Two of these hold the pivot pin of a safety pawl on top of a 40 mm thick steel saddle plate. Make both alike; we need 120 a year.

Datum: the plate's top edge, at the middle of a 30 mm slot. The pin is 24.8 mm across and 66 mm long, with 1 mm chamfers. It lies along the edge, 22 mm above it, centred on the slot. The pawl needs 26 mm between the cheeks. In the plate's edge there are M16 threads at 46 and 76 mm either side of the datum, 34 mm deep.

A chain fork passes 26 mm in front of the pin's axis. When the pawl catches a fall, the pin pulls upward with 17 kN, shared by both cheeks. The pin must not creep out endways.

The pin tries to lift the cheeks off the plate, so each is a solid block with two M16 screws passing down through it.

S355 flat bar is sawn to 80 × 40 × 50 mm. Its 40 mm matches the plate's edge and stays 6 mm clear of the fork. The pin enters 20 mm into each block. Its seat is a blind hole, reamed to 25 mm, so the two cheeks trap the pin and no clip is needed. Above the seat, where the load pulls, 15.5 mm of steel remains.

Each cheek takes 8.5 kN at about 10 mm from its inner end. At the first screw, 23 mm further on, that is 196 N m on a section of 22.5 × 50 mm beside the hole, or 21 MPa. The block pries on its outer end, which brings the nearer screw to about 11 kN, little for an M16.

The model, in OpenSCAD:

```openscad
// Pawl cheek. Its origin lies on the plate's edge at the cheek's inner end, 13 mm from the datum; X runs away from the slot.

$fn = 96;
eps = 0.01;

PAWL_PIN = 25;
CHEEK = [80, 40, 50];
CHEEK_PIN_V = 22;
CHEEK_PIN_L = 20;
CHEEK_SCREWS = [33, 63];
CLEAR_16 = 17.5;

// Hole along +X from the cheek's inner end
module pin_hole(d, depth) {
    translate([-eps, 0, CHEEK_PIN_V])
        rotate([0, 90, 0])
            cylinder(d = d, h = depth + eps);
}

module pawl_cheek() {
    difference() {
        translate([0, -CHEEK[1] / 2, 0])
            cube(CHEEK);

        // Pilot, then the reamed pin hole
        pin_hole(PAWL_PIN - 0.25, CHEEK_PIN_L + 0.3);
        pin_hole(PAWL_PIN, CHEEK_PIN_L - 0.5);

        // Screw holes down through the cheek
        for (x = CHEEK_SCREWS)
            translate([x, 0, -eps])
                cylinder(d = CLEAR_16, h = CHEEK[2] + 2 * eps);
    }
}

pawl_cheek();
```
